A plastic ball retainer must be stopped endwise at each end of a hardened steel sleeve, permanently, by a part fitted from outside.
- The sleeve has a 23.7 mm entry bore and, inside it, a groove 24.5 mm in diameter and 0.7 mm wide.
- Nearer the mouth, the part must pass a seal's groove, 24.4 mm in diameter and 0.7 mm wide, whose inner flank slopes back to the bore over 0.5 mm.
- The retainer's end face is five-sided: 21.0 mm across opposite its flats (twice their distance from the axis), 22.6 mm over the corners inside the chamfer.
- On the outer side, a flat steel ring of 22.2 mm outside and 19 mm inside diameter must find a seat.
- A 16 mm shaft passes through without contact.
- Endwise push: up to 100 N, when a shaft catches during fitting.
- The part goes in once, through the entry bore, and must come through unharmed.
- 400,000 a year are needed, two per bushing.

A split flat ring that springs into the groove needs no tool access from inside. On its way it springs into the seal's groove first, and must be pushed on over the sloping flank, which closes it again. I blank it from hard spring strip, 0.6 mm thick for the 0.7 mm groove, then tumble and phosphate it.

In place it is 24.5 mm across, 0.4 mm a side behind the shoulder. It is blanked 0.2 mm larger, so it presses on the groove's floor. Squeezing it from 24.5 to 23.7 mm uses π × 0.8 = 2.5 mm of the gap; I make the gap 4 mm so that the ends do not meet.

The bore is 20.5 mm. That gives a 2 mm wide section, which catches the retainer and seats the outer ring over 0.85 mm a side. Closing it strains the edges by about 1 × (1/10.85 - 1/11.35) = 0.4% on average, and somewhat more opposite the gap, which hard spring steel takes elastically. At 100 N the shoulder sees only about 3.5 MPa.

CAD program (FreeCAD, mm):

```python
"""Snap ring."""

import FreeCAD as App
import Part
from FreeCAD import Vector

SNAP_GROOVE_D = 24.5
SNAP_BORE, SNAP_T, SNAP_GAP = 20.5, 0.6, 4

ring = Part.makeCylinder(SNAP_GROOVE_D / 2, SNAP_T)
ring = ring.cut(Part.makeCylinder(SNAP_BORE / 2, SNAP_T + 2, Vector(0, 0, -1)))
gap = Part.makeBox(SNAP_GROOVE_D, SNAP_GAP, SNAP_T + 2, Vector(0, -SNAP_GAP / 2, -1))

# the gap, at +X, also cuts away the seam of the cylinders
result = ring.cut(gap).removeSplitter()
Part.show(result)
```
